- The part that lands on the rail's head and sets the height of a clip-pushing carrier.
- The carrier's rest plate is 194 along the rail and 12 thick. Its underside must stand 187 above the rail's base. The rail is 172 high with a 72 mm head.
- The rest has 9 mm holes for M8 at ±84 along the rail and ±20 across, reached from above only.
- Guide funnels on both sides leave 82 mm between them.
- Load: about 3 kN, landing and scraping on steel some 200 times a shift.
- Contractors with another rail need another height, so it must be quick to change.
- 72 a year.

The height follows from the rail: 187 - 172 = 15 mm. For another rail height only this plate changes, cut from another thickness, with screws to suit.

Landing and scraping on the rail head decides the material, 450 HB wear plate. The pressure itself is small.

The four holes are tapped M8 in the pad, so the screws go in from above and nothing stands out below. An M8 x 25 screw passes the 12 mm rest and enters 13 mm, which leaves its tip 2 mm short of the rail.

The plate is 194 x 70. It uses the rest's full length to stand steady along the rail, and leaves 6 mm to each funnel. Its corners are rounded to 6. Its outline is cut by laser. The holes, drawn at the thread's 8 mm, are drilled 6.8 and then tapped: a lasered hole so small in 15 mm plate comes out tapered, with a hard skin that breaks taps.

The model, in FreeCAD:

```python
"""Rail pad. It lies on the rail's head, and keeps the funnels' feet 52 above the rail's base, clear of clip and shoulder."""

import FreeCAD as App
import Part
from FreeCAD import Vector

T15 = 15
PAD_SCREWS = [(x, y) for x in (-84, 84) for y in (-20, 20)]   # the rail pad is the set-up part for the rail's height: 15 thick on top of a 60 kg/m rail, which is 172 high


def holes(diameter, places, depth):
    return [Part.makeCylinder(diameter / 2, depth, Vector(x, y, 0)) for x, y in places]


def plate(shape, thickness, *cutouts):
    """A flat plate from z = 0 up, less its holes and windows."""
    return shape.extrude(Vector(0, 0, thickness)).cut(list(cutouts))


def rectangle(x0, x1, y0, y1, radius):
    r = radius
    d = r * 0.5 ** 0.5
    # centre of each corner's arc, with the directions of its start and end
    corners = [
        (Vector(x0 + r, y0 + r, 0), Vector(-r, 0, 0), Vector(-d, -d, 0), Vector(0, -r, 0)),
        (Vector(x1 - r, y0 + r, 0), Vector(0, -r, 0), Vector(d, -d, 0), Vector(r, 0, 0)),
        (Vector(x1 - r, y1 - r, 0), Vector(r, 0, 0), Vector(d, d, 0), Vector(0, r, 0)),
        (Vector(x0 + r, y1 - r, 0), Vector(0, r, 0), Vector(-d, d, 0), Vector(-r, 0, 0)),
    ]
    edges = []
    for i, (centre, start, middle, end) in enumerate(corners):
        next_centre, next_start = corners[(i + 1) % 4][:2]
        edges.append(Part.Arc(centre + start, centre + middle, centre + end).toShape())
        edges.append(Part.LineSegment(centre + end, next_centre + next_start).toShape())
    return Part.Face(Part.Wire(edges))


result = plate(rectangle(-97, 97, -35, 35, 6), T15, *holes(8, PAD_SCREWS, T15))
Part.show(result)
```
